- One side wall of a rover's body, joining everything below. Two a year, left and right.
- Datum: rocker pivot axis; (mm to the rear, mm up).
- Pivot housing outside: 76 mm flange, four M5 threads on a 65 circle at 45°; 25 mm shaft passes. The housing's bearing, 47 mm outside, ends flush with the flange, and this wall must keep it in. Bumps tip it with up to 250 N m.
- Inside, M5 threads: deck rail at -205, -135, -30, 45, 220, 335, all 48.5 up; beams (100,-52), (365,-50), (365,10). M6: pivot beam (-98,-49.5), (-72,-49.5).
- M4 or 3.5 mm screws: belly 45, 160, 275 at -70; chin (4,-70), (-200,-23); stern (320,-70), (388,30); pod (140,23), (275,23), (205,-48).
- M4 screws arrive from outside: nose (-222,32), (-185,32); mast foot (311,-50), (311,10).
- M25 cable glands: (±54,22).
- An 8 mm thick differential bar passes at (-85,-62.9); its edges must be stopped 28.7 mm to either side of that point.
- Cooling air enters from the pod, 131 to 272 back.
- Outdoors, dust and rain.

All the neighbours meet a flat face, inside or outside, so this is a flat 4 mm plate of 6061, cut by laser, drilled in a jig and powder coated. Every hole goes straight through, so the same plate serves left and right.

The 250 N m from the pivot lands on two rows of M5 screws 46 mm apart: 250 / (2 × 0.046) = 2.7 kN a screw. The plate itself bends under this moment too, which needs a load test. A 41 mm hole lets the shaft through, and its rim covers the outer 3 mm of the bearing's ring all round, which keeps the bearing in.

The differential bar gets a window 57.4 × 12 mm. Its ends are the bar's stops, and it leaves 2 mm above and below the bar. Nose and mast-foot screws come from outside, so their holes are tapped M4 in the plate.

Two windows of 64 × 50 mm let the pod's air in, with a 13 mm rib between them. The lower edge steps up towards the front. Between the nose screws and the front chin screw the plate stays whole: nothing has to pass there and no cover lies over it, so even a 36 × 9 mm slot would only let rain and dust into the body.

CAD program (FreeCAD, mm):

```python
"""Side plate."""

import FreeCAD as App
import Part
from FreeCAD import Vector
from math import asin, cos, radians, sin, sqrt, tan

PIVOT_Z = 362
ROCK_RANGE = 20
CLEAR = {2: 2.4, 2.5: 2.9, 3: 3.4, 4: 4.5, 5: 5.5, 6: 6.6}  # ISO 273
PIVOT_BEARING_OUTSIDE = 47
GAP = 0.3
PIVOT_CIRCLE = 65
LEVER_Z = 197
LEVER_T = 12
BAR_Y, BAR_Z, BAR_T, BAR_MID_R, BAR_TIP_R = -85, 295.1, 8, 20, 10
BALL_W = 14
LINK_X, LINK_Z = LEVER_Z + LEVER_T + BALL_W / 2, BAR_Z - BALL_W / 2
LEVER_L = PIVOT_Z - LINK_Z
INSIDE, PLATE_T, TOP_Z, PLATE_Z0 = 116, 4, 424, 285
OUTSIDE = INSIDE + PLATE_T
FRONT_Y, REAR_Y, NOSE_Z0 = -250, 398, 333
RAIL = 15
DECK_T = 6
RAIL_TOP = TOP_Z - DECK_T
RAIL_SCREWS = (-205, -135, -30, 45, 220, 335)
BEAMS = ((100, 310), (365, 312), (365, 372))
PIVOT_BEAM_T = 15
PIVOT_BEAM_Z = 305
GLAND_D, GLANDS, NOSE_SCREWS = 25, ((-54, 384), (54, 384)), ((-222, 394), (-185, 394))
TUB_SCREWS, CHIN_SCREWS, STERN_SCREWS = ((45, 292), (160, 292), (275, 292)), ((4, 292), (-200, 339)), ((320, 292), (388, 392))
POD_SCREWS = ((140, 385), (275, 385), (205, 314))
FOOT_FRONT_Y = 311


def ring(count, circle, x, y, start=0):
    angles = [radians(start + 360 * k / count) for k in range(count)]
    return [(x + circle / 2 * cos(a), y + circle / 2 * sin(a)) for a in angles]


PIVOT_SCREWS = ring(4, PIVOT_CIRCLE, 0, PIVOT_Z, 45)


def bar_swing(rock):
    """How far the bar turns, in radians, when a rocker swings its lever to the rear by rock degrees."""
    y, z, turn = LEVER_L * sin(radians(rock)), LEVER_L * (1 - cos(radians(rock))), 0
    for _ in range(5):
        turn = asin((y - sqrt(BAR_Y ** 2 - z ** 2 - (LINK_X * (1 - cos(turn))) ** 2) - BAR_Y) / LINK_X)
    return turn


RAIL_SPOTS = [(y, RAIL_TOP - RAIL / 2) for y in RAIL_SCREWS]
PIVOT_BEAM_SPOTS = [(BAR_Y + s * 13, PIVOT_BEAM_Z + PIVOT_BEAM_T / 2) for s in (-1, 1)]
FOOT_SPOTS = [(FOOT_FRONT_Y, z) for _, z in BEAMS[1:]]
SIDE_PLATE_HOLES = (*NOSE_SCREWS, *FOOT_SPOTS)  # tapped M4, through


def bar_window():
    """From and to, along y: the window whose ends stop the differential bar."""
    lean, ends = asin((BAR_MID_R - BAR_TIP_R) / LINK_X), []
    for way in (-1, 1):
        turn = max(abs(bar_swing(a)) for a in (-ROCK_RANGE, ROCK_RANGE)) - lean
        ends.append(BAR_Y + way * round(BAR_MID_R / cos(turn) + OUTSIDE * tan(turn), 1))
    return ends


def round_corners(shape, radius):
    """Fillet the upright edges of a prism."""
    upright = [e for e in shape.Edges if e.BoundBox.ZLength > 1]
    return shape.makeFillet(radius, upright)


def window(x, y, length, width, radius):
    """Cutter for a rounded rectangular window centred on (x, y)."""
    box = Part.makeBox(length, width, PLATE_T + 2, Vector(x - length / 2, y - width / 2, -1))
    return round_corners(box, radius)


def make_side_plate():
    """Drawn flat: x is the rover's y, to the rear, and y the height above the ground; the pivot axis is at (0, PIVOT_Z)."""
    front, rear = bar_window()
    corners = [(FRONT_Y, TOP_Z), (FRONT_Y, NOSE_Z0), (-165, NOSE_Z0), (-126, PLATE_Z0), (REAR_Y, PLATE_Z0), (REAR_Y, TOP_Z)]
    outline = Part.makePolygon([Vector(x, y, 0) for x, y in corners + corners[:1]])
    plate = round_corners(Part.Face(outline).extrude(Vector(0, 0, PLATE_T)), 2)

    cutters = []
    for circle, spots in ((CLEAR[6], PIVOT_BEAM_SPOTS), (CLEAR[5], (*RAIL_SPOTS, *BEAMS)), (CLEAR[4], (*TUB_SCREWS, *CHIN_SCREWS, *STERN_SCREWS, *POD_SCREWS)), (GLAND_D + GAP, GLANDS),
                          (PIVOT_BEARING_OUTSIDE - 6, [(0, PIVOT_Z)]), (CLEAR[5], PIVOT_SCREWS), (4, SIDE_PLATE_HOLES)):
        for x, y in spots:
            cutters.append(Part.makeCylinder(circle / 2, PLATE_T + 2, Vector(x, y, -1)))
    cutters.append(window(BAR_Y, BAR_Z + BAR_T / 2, rear - front, BAR_T + 4, 1))
    for x, y in ((163, 350), (240, 350)):  # cooling air from the pods
        cutters.append(window(x, y, 64, 50, 10))
    return plate.cut(cutters)


result = make_side_plate()
Part.show(result)
```
